Our toy duck has googly eyes: a loose black disc, 9.4 mm across and 0.5 mm thick, rattles behind a clear ABS window. You're designing the holder behind the window.

Take the window's seat as datum, looking forward. The window has a round skirt, 15.2 mm across at its foot, 0.9 mm thick and 3.7 mm tall, with a low dome on top. It will be welded in, so that the disc can never come out. At the back, the eye plugs into a 4.2 mm hole in a 6 mm chest plate and should stand several millimetres clear of it. The two eyes are 28 mm apart.

Children push it in and pull it out by hand. There's no load beyond that and ordinary knocks. 100,000 a year, moulded in two halves.

This is a round cup on a stalk, so everything can draw along one axis. I mould it in ABS, which welds well to a clear ABS window and suits a hand-fitted peg.

The cup is 17.6 mm across, which after draft leaves a wall of about 1.15 mm round the window's skirt and 10.4 mm between the eyes. It is 6 mm deep with a 2 mm floor. The 3.7 mm skirt therefore ends 0.3 mm below the rim, where a small chamfer guides it in.

A neck 5 mm long and 6.4 mm across holds the eye off the chest and gives the peg a shoulder to stop on. The peg is 2.9 mm long. A 2 mm hole runs up through peg and neck to the cup's floor, so the neck's wall is 2.2 mm instead of a solid 6.4 mm that would sink.

The part in OpenSCAD (millimetres):

```openscad
// Eye cup: its back lies on z = 0 and it looks to +z, so the window's seat is at z = 2.

$fn = 96;

HOLE = 4.2;
PEG_PLAY = 0.1;  // a peg's core clears its hole
PEG = HOLE - PEG_PLAY;
PEG_FLATS = 3.4;
PEG_GRIP = 0.02;  // interference over a peg's four lands, to which each mould is tuned: about 10 N in and out
LAND = [0.4, 1.2, 0.6];  // wide, long, its ramp
PEG_LENGTH = 2.9;
PEG_RAMP = 0.8;
PEG_CORE = 2;
LEAD_IN = 0.3;
DRAFT = 1;
RIB_DRAFT = 0.5;
EYE_D = 17.6;
EYE_NECK = [6.4, 5];  // across, long
EYE_DEPTH = 6;
EYE_WALL = 1.2;
EYE_FLOOR = 2;
EYE_BORE = EYE_D - 2 * EYE_WALL;
eps = 0.01;

function lean(height, angle = DRAFT) = height * tan(angle);

// A shank along +z that clears the hole, with a ramp at its tip.
module peg_core(length) {
    r = PEG / 2;
    rotate_extrude()
        polygon([[0, -eps], [r, -eps], [r, length - PEG_RAMP], [r - LEAD_IN, length], [0, length]]);
}

// Four narrow lands along +z, which alone touch the hole; they end in a ramp.
module peg_lands(length) {
    crest = (HOLE + PEG_GRIP) / 2;
    wide = LAND[0];
    ramp = LAND[2];
    across = 2 * crest * cos(asin(PEG_FLATS / 2 / crest) - wide / crest * 180 / PI);
    intersection() {
        rotate_extrude()
            polygon([[0, -eps], [crest, -eps], [crest, length],
                     [crest - PEG_PLAY, length + ramp], [0, length + ramp]]);
        translate([-PEG_FLATS / 2, -across / 2, -1])
            cube([PEG_FLATS, across, length + ramp + 2]);
    }
}

// A peg along +z from a face at the origin, sunk into it by eps.
module face_peg() {
    peg_core(PEG_LENGTH);
    peg_lands(LAND[1]);
}

// The drafted cup with its neck, and a lead-in at the mouth.
module cup_body() {
    neck = EYE_NECK[0] / 2;
    bore = EYE_BORE / 2;
    mouth = bore + lean(EYE_DEPTH - EYE_FLOOR, RIB_DRAFT);
    rotate_extrude()
        polygon([
            [0, -EYE_NECK[1]],
            [neck, -EYE_NECK[1]],
            [neck + lean(EYE_NECK[1], RIB_DRAFT), 0],
            [EYE_D / 2 - lean(EYE_DEPTH), 0],
            [EYE_D / 2, EYE_DEPTH],
            [mouth + LEAD_IN, EYE_DEPTH],
            [mouth - lean(LEAD_IN, RIB_DRAFT), EYE_DEPTH - LEAD_IN],
            [bore, EYE_FLOOR],
            [0, EYE_FLOOR]
        ]);
}

difference() {
    union() {
        cup_body();
        translate([0, 0, -EYE_NECK[1]])
            rotate([180, 0, 0])
                face_peg();
    }
    // The hollow through peg and neck ends at the cup's back.
    translate([0, 0, -EYE_NECK[1] - PEG_LENGTH - eps])
        cylinder(r = PEG_CORE / 2, h = EYE_NECK[1] + PEG_LENGTH + eps);
}
```
